This part joins a drone's propeller to its motor, 720 a year. Thrust is 70 N and torque 2.7 N m at 3,200 rpm.

Datum: rotor axis. The motor bell ends in a raised boss 31 mm across and 2.5 mm high; cooling air leaves round it. From the boss rises a 10 mm pilot. It has eight M3 threads on a 23 mm circle, every 45 degrees. The four at 45, 135, 225 and 315 degrees are for this part. The other four take the long screws that clamp the propeller and must pass through.

The propeller's hub is 56 x 38 mm with a flat underside and a 10 mm bore. Four standoffs, 7 mm across with M3 studs 5 mm long, stand beside it at x = ±12, y = ±22.7 mm and guide it on. The propeller comes off in the field; this part stays on the motor.

The propeller needs a flat, centred face wider than the 31 mm boss. I make a disc of 68 mm in 3 mm 6061, which carries the whole hub and the four standoffs beside it.

Its 10 mm bore is reamed to fit the pilot, so the disc runs true. Four countersunk M3 screws hold it to the bell, with heads below the face so that the propeller lies flat. The countersink is 1.7 mm deep and leaves 1.3 mm of plate under it. Four plain 3.4 mm holes pass the clamping screws, which take the thrust into the bell and press hub and disc on it, so that the torque passes by friction.

The standoffs screw into M3 threads in the disc. Their 5 mm studs stick out 2 mm below, and the 2.5 mm boss leaves 0.5 mm over the bell. Two 12 mm windows save a little weight.

The blank is laser-cut. Bore, threads and countersinks follow in a centring jig, because their positions decide the balance.

The model, in CadQuery:

```python
"""Hub seat."""

import cadquery as cq

CLEAR = {3: 3.4, 4: 4.5, 6: 6.4, 8: 8.5}
SINK_D = 6.8  # countersink for ISO 10642 M3
HUB_PCD = 23
PILOT_D = 10
HUB_D = 68
SEAT_T = 3
HUB_W = 38
HUB_POST_D = 7
HUB_POST_X = 12
HUB_POST_PLAY = 0.2
HUB_POST_Y = (HUB_W + HUB_POST_D) / 2 + HUB_POST_PLAY
HUB_WINDOW_X = 23
HUB_WINDOW_D = 12

seat = (
    cq.Workplane("XY")
    .circle(HUB_D / 2)
    .circle(PILOT_D / 2)  # H7 on the motor's pilot
    .extrude(SEAT_T)
    .faces(">Z")
    .workplane(origin=(0, 0, 0))
    .pushPoints([(HUB_WINDOW_X, 0), (-HUB_WINDOW_X, 0)])
    .hole(HUB_WINDOW_D)
    .rarray(2 * HUB_POST_X, 2 * HUB_POST_Y, 2, 2)
    .hole(3)  # M3
    .polarArray(HUB_PCD / 2, 0, 360, 4)
    .hole(CLEAR[3])
    .polarArray(HUB_PCD / 2, 45, 360, 4)
    .cskHole(CLEAR[3], SINK_D, 90)
)

result = seat
```
